Fixed half of a drone's rotor motor: it bolts to the hull, holds the stator and carries the shaft. Heights are from the hull's seat.

- Hull: M3 screws from below at radius 9.5 mm (45° and 225°) and 8 mm (135° and 315°), reaching up 3.5 mm.
- Two bearings, 4 × 9 × 4 mm. A clip on the shaft, under the lower one, carries the lift.
- Stator: bore 11.02 mm, from 8 to 18 mm high; its windings start at 6.4 mm. Their three leads, each 1.5 mm thick and 4.7 mm wide side by side, run out under the turning ring at 180°.
- The turning ring, 27 mm outside, starts at 6 mm. The bell's ceiling is at 21.5 mm.
- The hole in the hull's top is 28 mm.

The propeller pulls up with 10 N and takes 0.15 N m at 9,000 rpm, 0.18 at peak. The windings need cooling air. Expect dust and vibration. 80,000 a year.

Both bearings and the stator must share one axis, so they belong on one turned piece. Aluminium 6061 is light and draws heat from the windings.

A 26 × 4.5 mm flange takes the screws in tapped holes and stays 1.5 mm under the turning ring. From it rises a tube of 10.97 mm, which leaves 0.05 mm for adhesive in the stator's bore. A 13 mm shoulder at 8 mm sets the stator's height.

The bearings sit at the ends of the tube, 17 mm between centres, which is as far apart as the ceiling allows with a small gap. Their seats are bored to 8.99 mm for a light press. Between them the bore narrows to 7.6 mm. The lift pulls the lower bearing up against that step, so metal carries it, not the press fit.

Four 5 mm slots, open to the rim between the screws, let air up to the windings. The one at 180° also takes the three leads, which would rub on the turning ring if they lay on top of the flange.

The model, in FreeCAD:

```python
"""Motor base. ."""

import math
import FreeCAD as App
import Part
from FreeCAD import Vector

MOTOR_SCREWS = [(9.5, 45), (8, 135), (9.5, 225), (8, 315)]  # 19 x 16 mm motor pattern, M3
BASE_D, BASE_T, STATOR_SHOULDER_D, TUBE_D, TUBE_TOP = 26, 4.5, 13, 11, 21
BEARING_W = 4
SEAT_D = 8.99
TUBE_BORE = 7.6
LOW_BEARING_Z = 0
BASE_VENT_R, BASE_VENT_W = 9.5, 5
STATOR_Z = 8


def polar(r, degrees):
    return r * math.cos(math.radians(degrees)), r * math.sin(math.radians(degrees))


def section(points):
    """Half a section, as (radius, z), to revolve about Z."""
    return Part.Face(Part.makePolygon([Vector(x, 0, z) for x, z in points + points[:1]]))


def slot(x0, x1, width):
    """A slot along X, between the centres of its round ends."""
    w = width / 2
    return Part.Face(Part.Wire([
        Part.LineSegment(Vector(x0, -w, 0), Vector(x1, -w, 0)).toShape(),
        Part.Arc(Vector(x1, -w, 0), Vector(x1 + w, 0, 0), Vector(x1, w, 0)).toShape(),
        Part.LineSegment(Vector(x1, w, 0), Vector(x0, w, 0)).toShape(),
        Part.Arc(Vector(x0, w, 0), Vector(x0 - w, 0, 0), Vector(x0, -w, 0)).toShape(),
    ]))


EDGE = 0.3  # lead-in on turned edges


def bearing_tube(z0, low_seat, top):
    """The inside of a tube with a 684 bearing at each end, from the top down."""
    r, bore, upper = SEAT_D / 2, TUBE_BORE / 2, top - BEARING_W
    return [(r + EDGE, top), (r, top - EDGE), (r, upper), (bore, upper), (bore, low_seat), (r, low_seat), (r, z0 + EDGE), (r + EDGE, z0)]


r, tube = BASE_D / 2, TUBE_D / 2 - 0.015
part = section([(r - EDGE, 0), (r, EDGE), (r, BASE_T), (STATOR_SHOULDER_D / 2, BASE_T), (STATOR_SHOULDER_D / 2, STATOR_Z), (tube, STATOR_Z), (tube, TUBE_TOP - EDGE),
                (tube - EDGE, TUBE_TOP), *bearing_tube(0, LOW_BEARING_Z + BEARING_W, TUBE_TOP)]).revolve(Vector(0, 0, 0), Vector(0, 0, 1), 360)

screws = [Part.makeCylinder(1.5, BASE_T, Vector(*polar(*s), 0)) for s in MOTOR_SCREWS]  # M3
vent = slot(BASE_VENT_R, BASE_VENT_R + 8, BASE_VENT_W).extrude(Vector(0, 0, BASE_T))
vents = [vent.rotated(Vector(0, 0, 0), Vector(0, 0, 1), a) for a in (0, 90, 180, 270)]

result = part.cut(screws + vents).removeSplitter()
Part.show(result)
```
